This part hangs a laser scanner under the deck of a store robot, at a rounded corner of the body. The scanner looks out over the deck through a cut-out, and its beam must stay level.

Datum: the scanner's upright axis; "inward" points from the corner to the robot's middle.
- Scanner: 130 g, base 50 x 50 mm, with two M3 threads 7 mm deep in its underside, 20 mm to each side of the axis.
- Deck: three pillars with M5 threads hang from it, 25 mm long. Two stand 38 mm to each side and 30 mm inward, the third 62 mm inward on the middle line.
- The scanner's base is level with the pillars' lower ends.
- The body's skirt passes 45 mm outward of the axis and curves inward at both sides.
- Shocks from door sills.
- Two in each robot, 300 a year.

Three pillar ends define a plane, so a flat plate screwed to them cannot rock and the beam keeps its level. That makes this a laser-cut blank with no bends, in 3 mm 5052, deburred so that scanner and pillars seat flat.

There are three 5.5 mm holes for the pillars and two of 3.4 mm for the scanner. An M3 x 8 screw through 3 mm of plate enters the scanner by 5 mm, short of its 7 mm thread.

The outline follows the holes. It is 96 mm wide at the two side pillars and tapers inward to the third. Outward it narrows to 54 mm and stops 16 mm from the axis, so the scanner's base overhangs by 9 mm and the plate keeps clear of the curved skirt. Corners are rounded by 5 mm.

CAD program (build123d, mm):

```python
"""Scanner plate."""

from build123d import *

UPPER_DECK_T = 3
SCANNER_POSTS, SCANNER_HOLES = ((38, 30), (-38, 30), (0, 62)), 40
HIGH = (Align.CENTER, Align.CENTER, Align.MAX)
SIDES = (1, -1)
UP = (0, 0, 1)


def polygon(points, radius=0.0):
    with BuildSketch() as outline:
        with BuildLine():
            Polyline(*points, close=True)
        make_face()
        if radius:
            fillet(outline.vertices(), radius)
    return outline.sketch.face()


def facing(way, *points):
    """Places at the points, their z along way."""
    return [Plane(point, z_dir=way).location for point in points]


def level(z, points, way=UP):
    return facing(way, *[(x, y, z) for x, y in points])


def grid(dx, dy, at=(0, 0)):
    """The corners of a rectangle about a point; its ends, if one side is 0."""
    return list(dict.fromkeys((at[0] + i * dx / 2, at[1] + j * dy / 2) for i in SIDES for j in SIDES))


def drill(places, d, depth):
    """Holes in the piece being built. One at a thread's major diameter is tapped through."""
    with Locations(*places):
        Cylinder(d / 2, depth, align=HIGH, mode=Mode.SUBTRACT)


half = [(27, -16), (48, 22), (48, 37), (10, 72)]
with BuildPart() as plate:
    with BuildSketch():
        add(polygon(half + [(-x, y) for x, y in half[::-1]], 5))
    extrude(amount=UPPER_DECK_T)
    drill(level(UPPER_DECK_T, SCANNER_POSTS), 5.5, UPPER_DECK_T)
    drill(level(UPPER_DECK_T, grid(SCANNER_HOLES, 0)), 3.4, UPPER_DECK_T)

result = plate.part
```
